Behind this cover stands the slurry tank of a lapping machine. The cover closes the frame's front right corner and comes off when the tank is slid out for scrubbing.

From the plate axis and the floor: the outer faces are y = -482 and x = 1062, each 17 mm outside the frame's tubes. A door ends at x = 352; its foot is at z = 100, and the cover's must be level with it. Above the door, from z = 772 up to the deck, an upright plate of the frame reaches x = 356.35 and stands out 8 mm past the cover's face. Round the corner, the end must stay open from y = -365 inward for a cabinet door. The deck's underside is at z = 1036, and it overhangs by 8 mm.

M6 bosses stand at x = 398, z = 1002 on the front, and at y = -440, z = 150 and 1002 on the end.

For daily work a lift-off hatch, 212 x 300 mm, is centred at x = 514, z = 533. It stands on the lower edge of its opening and clings by a magnetic strip whose inside measures 184 x 272 mm. A 76 mm strainer comes out through it.

Slurry splashes; 60 a year.

One folded sheet covers both the front and the corner, so the corner has no joint to let splashes in. It is 1.5 mm DC01, laser-cut, folded and painted, and weighs under 9 kg. It has to be steel that a magnet holds, because the hatch clings to it.

The front is 704 mm wide and leaves 6 mm to the door, but only 1.65 mm to the plate above it, so it can't be made wider. The sheet turns 100 mm round the corner and ends 17 mm short of the cabinet's opening.

Both upright edges are folded back 13 mm for stiffness and stay 4 mm clear of the frame's tubes. All three bends are upright, so no corners need notching or welding. The top edge is plain and ends 3 mm under the overhanging deck.

The hatch opening is 182 x 270 mm. It passes the strainer with a hand round it, and leaves a 15 mm lap on every side for the magnetic strip.

Three 6.6 mm holes take the screws.

The part in build123d (millimetres):

```python
"""Front cover."""

from functools import cache
from build123d import *

THIN = 1.52
TUBE = 50
FRAME_X1 = 1045
FRAME_Y = 465
RAIL_Y = FRAME_Y - TUBE / 2
STAND_OFF, RETURN, BEND_R = 17, 13, 2
SKIN_X1 = FRAME_X1 + STAND_OFF
SKIN_Y = FRAME_Y + STAND_OFF
SKIN_Z = 100
HIGH_SKIN_H = 933
COVER_X0 = 358
WRAP = 100
HATCH_X, HATCH_Z, HATCH_W, HATCH_H = 514, 533, 212, 300
HATCH_LAP = 15
COVER_SCREW_Z = (150, 1002)
FRONT_SCREW_X = 398
THREAD = {3: (3.4, 5.5, 2.5, 5.5, 2, 0.5), 4: (4.5, 7, 3, 7, 2.8, 0.7), 5: (5.5, 8.5, 4, 8, 3.5, 0.8), 6: (6.6, 10, 5, 10, 4, 1),
          8: (9, 13, 6, 13, 5.3, 1.25), 10: (11, 16, 8, 16, 6.4, 1.5), 12: (13.5, 18, 10, 18, 7.5, 1.75), 16: (17.5, 24, 14, 24, 10, 2),
          20: (22, 30, 17, 30, 12.5, 2.5), 24: (26, 36, 19, 36, 15, 3)}
CUT = Mode.SUBTRACT
CENTRE = [(0, 0)]


def block(x0, x1, y0, y1, z0, z1, mode=Mode.ADD, r=0, plane=Plane.XY):
    """A rectangle with corners of radius r, extruded from z0 to z1 of the plane."""
    with BuildSketch(plane.offset(z0)) as sketch:
        with Locations(((x0 + x1) / 2, (y0 + y1) / 2)):
            RectangleRounded(x1 - x0, y1 - y0, r) if r else Rectangle(x1 - x0, y1 - y0)
    extrude(sketch.sketch, z1 - z0, dir=plane.z_dir, mode=mode)


def boss(d, z0, z1, at=CENTRE, plane=Plane.XY, bore=0, mode=Mode.ADD):
    with BuildSketch(plane.offset(z0)) as sketch:
        with Locations(*at):
            Circle(d / 2)
            if bore:
                Circle(bore / 2, mode=CUT)
    extrude(sketch.sketch, z1 - z0, dir=plane.z_dir, mode=mode)


def drill(d, z0, z1, at=CENTRE, plane=Plane.XY):
    boss(d, z0, z1, at, plane, mode=CUT)


def clear(m, z0, z1, at=CENTRE, plane=Plane.XY, seat=None):
    """Clearance holes for screws of size m; counterbored from the level seat to z1."""
    drill(THREAD[m][0], z0, z1, at, plane)
    if seat is not None:
        drill(THREAD[m][1] + 2, seat, z1, at, plane)


def outline(points, plane=Plane.XY):
    """A closed sketch; a third number rounds that corner."""
    with BuildSketch(plane) as sketch:
        Polygon(*[p[:2] for p in points], align=None)
        for p in points:
            if len(p) == 3:
                fillet(sketch.vertices().sort_by_distance((p[0], p[1], 0))[0], p[2])
    return sketch.sketch


def prism(points, z0, z1, plane=Plane.XY, mode=Mode.ADD):
    extrude(outline(points, plane.offset(z0)), z1 - z0, dir=plane.z_dir, mode=mode)


def folded(path, t, z0, z1, plane=Plane.XY, r=BEND_R):
    """Sheet bent at right angles along the path; the metal lies to its left, with inside radius r."""
    ways = [(Vector(*b) - Vector(*a)).normalized() for a, b in zip(path, path[1:])]
    lefts = [Vector(-w.Y, w.X) * t for w in ways]
    near, far = [], []
    for k, p in enumerate(path):
        q = Vector(*p) + sum(lefts[max(k - 1, 0):k + 1], Vector())
        if 0 < k < len(ways):
            turns_left = ways[k - 1].cross(ways[k]).Z > 0
            near.append((*p, r + t * turns_left))
            far.append((q.X, q.Y, r + t * (not turns_left)))
        else:
            near.append(p)
            far.append((q.X, q.Y))
    prism(near + far[::-1], z0, z1, plane)


@cache
def tall_cover():
    """Its origin is the foot of the outer corner."""
    left = COVER_X0 - SKIN_X1
    with BuildPart() as part:
        folded([(left, RETURN), (left, 0), (0, 0), (0, WRAP), (-RETURN, WRAP)], THIN, 0, HIGH_SKIN_H)
        clear(6, -3, 3, [(FRONT_SCREW_X - SKIN_X1, COVER_SCREW_Z[1] - SKIN_Z)], Plane.XZ)
        clear(6, -3, 3, [(SKIN_Y - RAIL_Y, z - SKIN_Z) for z in COVER_SCREW_Z], Plane.YZ)
    return part.part


x, z, cover = HATCH_X - SKIN_X1, HATCH_Z - SKIN_Z, tall_cover()
w, h = HATCH_W / 2 - HATCH_LAP, HATCH_H / 2 - HATCH_LAP
with BuildPart() as part:
    add(cover)
    block(x - w, x + w, z - h, z + h, -3, 3, CUT, 5, Plane.XZ)

result = part.part
```
